In a servo's gear train, a wheel must turn round a fixed hood, 6.8 mm across and 5.0 mm high, that stands on the gear deck. Heights from the deck: a brass pinion of 12 teeth, module 0.3 and shift +0.4, drives it on a centre distance of 9.0 mm, with teeth from 1.3 to 3.5; a larger wheel on that pinion's axis ends at 1.3, and above, on the same axis, a 6.3 mm pinion begins at 3.6 and a 14.7 mm wheel at 7.7. The drive goes on to a coaxial steel pinion whose 12 teeth, also of module 0.3 and shift +0.4, are turned down to 3.9 mm from 5.1 to 7.3; at stall the wheel takes 18 N at its teeth and passes on 0.12 N m, greased, at up to 750 rpm, and 20,000 are made a year.

The hood stands where a flat wheel would have its hub, so this wheel is a bell: teeth on the low rim, and the joint to the steel pinion in a roof above the hood.

The centre distance gives 48 teeth. They are 1.5 mm wide and start at 1.7 mm, 0.4 above the larger wheel. Their shift of -0.45 thins them and brings the form factor down to about 0.32, so at 18 N their roots see about 18 / (1.5 x 0.3 x 0.32) = 125 MPa, which drawn brass stands. Brass also turns and hobs cleanly, and a thin bell needs no quench that could warp it.

Outside, the bell is 10.8 mm across and passes the neighbouring 6.3 mm pinion by 0.4 mm. The 8.8 mm bore leaves a 1 mm wall and 1 mm of air round the hood.

The roof is 1.8 mm thick. Its broached hole grips the flanks of the pinion's turned-down teeth, which carry the torque, while their round tips centre the wheel.

The model, in build123d:

```python
"""Second wheel. A bell that covers the hood, with the teeth on its rim. z = 0 is the rim's underside, 1.7 above the deck."""

import math
from collections import namedtuple
from build123d import *

LEAD_IN = 0.3
Gear = namedtuple("Gear", "module teeth shift")
SHIFT, BACKLASH, PRESSURE = 0.4, 0.015, 20  # each tooth is thinned by the backlash
WHEEL_SHIFT = -0.45                         # more than the pinions gain, so that the teeth run free on moulded centres
ROOT_FILLET = 0.4                           # in modules
SECOND_WHEEL = Gear(0.3, 48, WHEEL_SHIFT)
SECOND_PINION = Gear(0.3, 12, SHIFT)


def tip_d(gear):
    return gear.module * (gear.teeth + 2 + 2 * gear.shift)


def root_d(gear):
    return gear.module * (gear.teeth - 2.5 + 2 * gear.shift)


Stub = namedtuple("Stub", "major minor press")
SMALL_STUB = Stub(3.9, 3.4, 0.04)
SECOND_FACE = 1.5
BELL_D = 10.8
BELL_BORE = 8.8
BELL_H = 5.6
BELL_ROOF = 1.8


def polar(r, angle):
    return r * math.cos(angle), r * math.sin(angle)


def half_tooth(gear, r):
    """Half the angle that an involute tooth takes up at radius r."""
    alpha = math.radians(PRESSURE)
    base = gear.module * gear.teeth / 2 * math.cos(alpha)
    at_r = math.acos(min(base / r, 1))
    thick = math.pi / 2 + 2 * gear.shift * math.tan(alpha) - BACKLASH / gear.module
    return thick / gear.teeth + math.tan(alpha) - alpha - math.tan(at_r) + at_r


def gear_face(gear, z=0):
    """A spur gear's outline, with a tooth on +x and a fillet at each root."""
    tip, root, pitch = tip_d(gear) / 2, root_d(gear) / 2, 2 * math.pi / gear.teeth
    round_r = ROOT_FILLET * gear.module
    blend = root + round_r
    foot = max(blend, gear.module * gear.teeth / 2 * math.cos(math.radians(PRESSURE)))
    at_foot, at_tip, edges = half_tooth(gear, foot), half_tooth(gear, tip), []
    at_root = at_foot + round_r / blend
    for k in range(gear.teeth):
        a = k * pitch
        for side in (-1, 1):
            edges.append(Edge.make_three_point_arc(*[polar(r, a + side * half_tooth(gear, r)) for r in (foot, (foot + tip) / 2, tip)]))
            if foot > blend:
                edges.append(Edge.make_line(polar(blend, a + side * at_foot), polar(foot, a + side * at_foot)))
            edges.append(Edge.make_tangent_arc(polar(root, a + side * at_root), polar(1, a + side * (at_root - math.pi / 2)), polar(blend, a + side * at_foot)))
        edges.append(Edge.make_three_point_arc(polar(tip, a - at_tip), polar(tip, a), polar(tip, a + at_tip)))
        edges.append(Edge.make_three_point_arc(polar(root, a + at_root), polar(root, a + pitch / 2), polar(root, a + pitch - at_root)))
    return Pos(0, 0, z) * Face(Wire(edges))


def stub_hole(gear, stub):
    """The toothed hole of a wheel: tight on the flanks of the pinion's stub, and round on its turned tips, which centre the wheel."""
    outer, inner = (stub.major - stub.press) / 2, stub.minor / 2
    flank = [inner + (outer - inner) * k / 3 for k in range(5)]
    steps = [*[(-1, r) for r in flank], *[(1, r) for r in reversed(flank)]]
    with BuildSketch(mode=Mode.PRIVATE) as sketch:
        add(outline([polar(r, 2 * math.pi * k / gear.teeth + side * (half_tooth(gear, r) - stub.press / 4 / r)) for k in range(gear.teeth) for side, r in steps]))
        Circle(outer, mode=Mode.INTERSECT)
    return sketch.sketch


def outline(points, z=0):
    return Face(Wire.make_polygon([(x, y, z) for x, y in points]))


def half_section(points, x=0):
    """(diameter, z) points as a face to revolve about the upright axis at x."""
    return Face(Wire.make_polygon([(x + d / 2, 0, z) for d, z in points]))


with BuildPart() as part:
    extrude(gear_face(SECOND_WHEEL), SECOND_FACE, dir=(0, 0, 1))
    revolve(half_section([(0, SECOND_FACE), (BELL_D, SECOND_FACE), (BELL_D, BELL_H - LEAD_IN), (BELL_D - 2 * LEAD_IN, BELL_H), (0, BELL_H)]), Axis.Z)
    revolve(half_section([(0, 0), (BELL_BORE + 2 * LEAD_IN, 0), (BELL_BORE, LEAD_IN), (BELL_BORE, BELL_H - BELL_ROOF), (0, BELL_H - BELL_ROOF)]), Axis.Z, mode=Mode.SUBTRACT)
    extrude(stub_hole(SECOND_PINION, SMALL_STUB), BELL_H, dir=(0, 0, 1), mode=Mode.SUBTRACT)

result = part.part
```
